If the control fails, the lower arm of our robot must be stopped mechanically at both ends of its 130° travel. Design the stop that rides on the arm.

Datum: the shoulder's axis and a flat seat on the aluminium arm; angles count from the arm's centre line. The fixed housing is a drum of Ø211 that begins 39 mm below the seat. On it stand two lugs with radial faces, out to radius 134, between 39.5 and 70 mm below the seat. At each end of travel one lug's face lies 37.5° from the centre line, on opposite sides. Contact should come about 2° later, through polyurethane buffers of Ø20 × 7 on M6 studs 7 long.

The drive can stall against it with 1,029 N m. Dry, indoors. 300 a year.

One curved bar serves both ends, so a blow at either end is shared by all its fixings. It runs from radius 109 to 140, 3.5 mm clear of the drum, and from −32° to +32°. A 7 mm buffer at radius 122 adds 3.3° at its middle and a little more at its inner edge, so contact comes about 2° past the end of travel.

The buffers sit 48 mm below the seat, opposite the lugs, and the bar is 62 mm high in its middle. The force is 1,029 / 0.122 = 8.4 kN. Two Ø10 dowels at ±28° take it in shear: 54 MPa if they share it, 107 MPa if one takes it all. Four M8 screws hold the tilting moment, 8.4 × 48 = 403 N m. Over the 93 mm between the outer screws that is 4.3 kN.

These sums cover only the stalled drive; with the buffers alone, the stop would not be fit for an arm that runs in at its full 195°/s, or 3.4 rad/s. With the arm stretched out, the 8 kg load at 1.12 m and the 12 kg of motor and reducer at the elbow, 0.56 m out, alone bring ½ × 13.8 × 3.4² = 80 J. Even over the buffer's whole 7 mm that adds 11 kN to the drive's 8.4 kN: 20 kN, more than twice the force reckoned above. The castings about double the energy, and the motor's rotor, at 81 times the arm's speed, brings it to some 200 J. So each end gives way evenly over 15 mm, which keeps the force to 13.3 + 8.4 = 22 kN. The drive pushes all the way, so 22 kN × 15 mm = 330 J must be absorbed. An oil shock absorber for that is too thick for the 31 mm bar, so a steel crush tube stands behind each buffer and is changed after a crash.

The tube is a piece of its own, Ø20 and 42 mm long, hollow over 28 mm between two solid ends. The front end is tapped for the buffer's stud, and the rear end has an M6 stud, 8 mm long, that screws into the bar. Such a tube folds up by about two thirds of its hollow length, here 19 mm. A wall of about 1.5 mm in mild steel should fold near 22 kN, but its force must first be tried in a press, which is slow and shows somewhat less than a crash. Each tube is made a little longer and pressed to length, so that its first fold has begun and the force starts without a peak.

For the tubes the bar is cut back by 42 mm at both ends, down to a foot 22 mm thick. All four screws stand in these cuts, since inner screws through the full height would leave less than 29 mm for a tube. Their heads end 30 mm below the seat, 9.5 mm clear of the lugs. The tubes are straight and the bar is curved, so it needs its outer radius of 140 to back them fully.

The dowels have no room to grow, with 11.7 mm from their centres to those of the next screws, so they stay Ø10 and are hardened: 280 MPa if one takes it all. The tilting moment becomes 22 × 48 = 1,056 N m, or 11 kN over the same 93 mm, for which the screws, M8 × 40, are of class 12.9. An outer screw stands 22 mm from the bar's full height, so its 11 kN bend the foot there with 97 MPa.

With the buffer's own 7 mm, this stroke takes the arm up to 2 + 7 + 3 = 12° past its travel. At the back it meets the post of the rear tie rod at about 4°. The post's designer is asked to set its head 50 mm farther out, past the arm's outer side, while the rod's pin keeps its place. Until that is done, the arm strikes the post before the rear tube has done its work.

The material is C45, milled from a sawn block, turned over, faced and reamed. The dowel holes are Ø10.1, since the dowels stand far apart and only take shear.

The model, in CadQuery:

```python
"""Shoulder stop. Drawn about the shoulder's axis, with X along the arm's centre line; z = 0 on its seat, and z rises toward the housing, so it is the brief's depth below the seat."""

import math
import cadquery as cq

PITCH = {6: 1}
TAP_DRILL = {6: 5}
CLEARANCE = {8: 9}
DRILL_POINT = 140
UP = (0, 0, 1)
STOP_CORNER = 2
STOP_R, STOP_ANGLE = 122, 32  # the shoulder's buffers, about the lower arm's axis
BLOCK_RADII, BLOCK_H, BLOCK_BUFFER_Z = (109, 140), 62, 48  # the shoulder's stop is one curved bar with a buffer at each end
BLOCK_FOOT, TUBE_L, TUBE_CUTTER = 22, 42, 50  # behind each buffer stands a crush tube, for which the bar is cut back to a foot so thick
BLOCK_SCREW_ANGLES, BLOCK_DOWEL_ANGLE, BLOCK_DOWEL_D, BLOCK_DOWEL = (16, 22.5), 28, 10, 12  # the dowels take the shear of a crash


def polar(r, angle, about=(0, 0)):
    return about[0] + r * math.cos(math.radians(angle)), about[1] + r * math.sin(math.radians(angle))


def hole_tool(d, depth, drill, deep):
    """A tapped or reamed hole with its drilled end, from the origin along +z."""
    point = drill / 2 / math.tan(math.radians(DRILL_POINT / 2))
    return (
        cq.Workplane("XZ")
        .polyline([(0, 0), (d / 2, 0), (d / 2, depth), (drill / 2, depth), (drill / 2, deep), (0, deep + point)])
        .close()
        .revolve(360, (0, 0), (0, 1))
    )


def tube_face(r, side, z):
    """A point on the face that a crush tube stands on, a tube's length behind its buffer; r runs out along the buffer's foot."""
    return (*polar(r, side * STOP_ANGLE, polar(-TUBE_L, side * (STOP_ANGLE + 90))), z)


BLOCK_SCREWS, BLOCK_DOWELS = ([polar(STOP_R, side * a) for side in (-1, 1) for a in angles] for angles in (BLOCK_SCREW_ANGLES, [BLOCK_DOWEL_ANGLE]))

inner, outer = BLOCK_RADII
stop = (
    cq.Workplane("XY")
    .moveTo(*polar(inner, -STOP_ANGLE))
    .lineTo(*polar(outer, -STOP_ANGLE))
    .threePointArc((outer, 0), polar(outer, STOP_ANGLE))
    .lineTo(*polar(inner, STOP_ANGLE))
    .threePointArc((inner, 0), polar(inner, -STOP_ANGLE))
    .close()
    .extrude(BLOCK_H)
    .edges("|Z")
    .fillet(STOP_CORNER)
)

# tube faces, milled with the side of a cutter
for side in (-1, 1):
    foot = cq.Plane(origin=(0, 0, BLOCK_FOOT), xDir=(*polar(1, side * STOP_ANGLE), 0), normal=UP)
    length = outer - inner + 20
    path = (
        cq.Workplane(foot)
        .center((inner + outer) / 2, side * (TUBE_CUTTER / 2 - TUBE_L))
        .slot2D(length + TUBE_CUTTER, TUBE_CUTTER)
        .extrude(BLOCK_H - BLOCK_FOOT + 1)
    )
    stop = stop.cut(path)

# screw holes, for M8 x 40, class 12.9
stop = stop.cut(cq.Workplane("XY").pushPoints(BLOCK_SCREWS).circle(CLEARANCE[8] / 2).extrude(BLOCK_FOOT))

# tube studs
stud = hole_tool(6, 9, TAP_DRILL[6], 9 + math.ceil(2.5 * PITCH[6]))
for side in (-1, 1):
    face = cq.Plane(
        origin=tube_face(STOP_R, side, BLOCK_BUFFER_Z),
        xDir=UP,
        normal=(*polar(-1, side * (STOP_ANGLE + 90)), 0),
    )
    stop = stop.cut(cq.Workplane(obj=stud.val().moved(cq.Location(face))))

# the dowels stand far apart, and only take shear
dowel_d = BLOCK_DOWEL_D + 0.1
dowel = hole_tool(dowel_d, BLOCK_DOWEL + 1, dowel_d - 0.2, BLOCK_DOWEL + 2)
for x, y in BLOCK_DOWELS:
    stop = stop.cut(dowel.translate((x, y, 0)))

result = stop
```
